Under the cloth cover of a spraying drone, a pump motor's outer can spins at 3,000 rpm, and cloth, leads and fingers must be kept off it. The can is 36 mm across and 32 mm long, with its level axis 26.5 mm above the mounting plate. Taking y along that axis from the midpoint between two M3 threads in the plate, which lie 29 mm either side of the axis, the can runs from y = -14.5 to 17.5, and the pump's fixed body begins at y = 19.5. That body is a round 49 mm across on the same axis, over a wide foot that begins at y = 20.5 and whose top is 4.5 mm above the plate. The can must still get cooling air. The place is damp with spray; loads are light, and the yearly need is 200.

I use a hood that is open below, where the plate closes it, and open towards the pump. Its roof is a half round of 21 mm inside radius, 3 mm clear of the can, with straight sides down to the plate. The far end is closed, 2 mm from the can. At the other end the hood stops 1 mm short of the pump's body, too narrow for a finger wherever the round body covers the opening. The body alone would leave the two lower corners uncovered, each with a gap about 10 mm wide and 9 mm high above the pump's foot, where a lead could reach the can. So the last 2 mm of the open end have a web that stands 21 mm high from the plate and is cut out to a 42 mm circle on the can's axis. It is 3 mm clear of the can, and the pump's body overlaps its round edge by 3.5 mm. The web passes under the can, so the hood can't be lowered over it: it is slid over the can before the pump is set on the plate.

Five upright slots in the end wall let air in. They are 3 mm wide, so cloth and fingertips stay out. The air leaves through the 1 mm gap at the pump's body, about 130 mm² in all.

The hood is 37 mm long with 2 mm walls, and two flat ears carry the screws. A curved hood with slots and ears would need a mould or several bent pieces, and 200 a year justify neither. Printed in PA12 powder it comes out whole, without supports, and is tough enough for knocks.

The part in CadQuery (millimetres):

```python
"""Pump guard. A vented hood that keeps cloth, leads and fingers off the pump's turning can"""

import cadquery as cq

CLEAR = {3: 3.4, 4: 4.5, 6: 6.4}  # clearance holes for M3, M4 and M6
EAR_W, EAR_T = 10, 2  # every unit is screwed down by two ears, from above
PUMP_AXIS = 25
BUSH_LIP = 1.5
GUARD_R = 21
GUARD_T = 2
GUARD_L = 37
GUARD_BOLT = 29
GUARD_VENT = 3
GUARD_EARS = [(side * GUARD_BOLT, 0) for side in (-1, 1)]


def add_ears(body, ears):
    """Adds a foot that runs from one screw to the other."""
    foot = (
        cq.Workplane("XY")
        .slot2D(ears[1][0] - ears[0][0] + EAR_W, EAR_W)
        .pushPoints(ears)
        .circle(CLEAR[3] / 2)
        .extrude(EAR_T)
    )
    return body.union(foot)


axis, outside = BUSH_LIP + PUMP_AXIS, GUARD_R + GUARD_T


def arch(radius, end):
    """An arched block that starts a distance from the closed end."""
    return (
        cq.Workplane("XZ", origin=(0, end - GUARD_L / 2, 0))
        .moveTo(-radius, 0)
        .lineTo(radius, 0)
        .lineTo(radius, axis)
        .threePointArc((0, axis + radius), (-radius, axis))
        .close()
        .extrude(-GUARD_L)
    )


guard = add_ears(arch(outside, 0), GUARD_EARS).cut(arch(GUARD_R, GUARD_T))

# a web keeps leads out of the open end's lower corners
open_end = cq.Workplane("XZ", origin=(0, GUARD_L / 2, 0))
web = (
    open_end.center(0, GUARD_R / 2)
    .rect(2 * GUARD_R, GUARD_R)
    .extrude(GUARD_T)
    .cut(open_end.center(0, axis).circle(GUARD_R).extrude(GUARD_T))
)
guard = guard.union(web)

vents = (
    cq.Workplane("XZ", origin=(0, -GUARD_L / 2, 0))
    .center(0, axis - GUARD_VENT)
    .rarray(2 * GUARD_VENT, 1, 5, 1)
    .slot2D(1.5 * GUARD_R, GUARD_VENT, 90)
    .extrude(-GUARD_T)
)
guard = guard.cut(vents)

result = guard
```
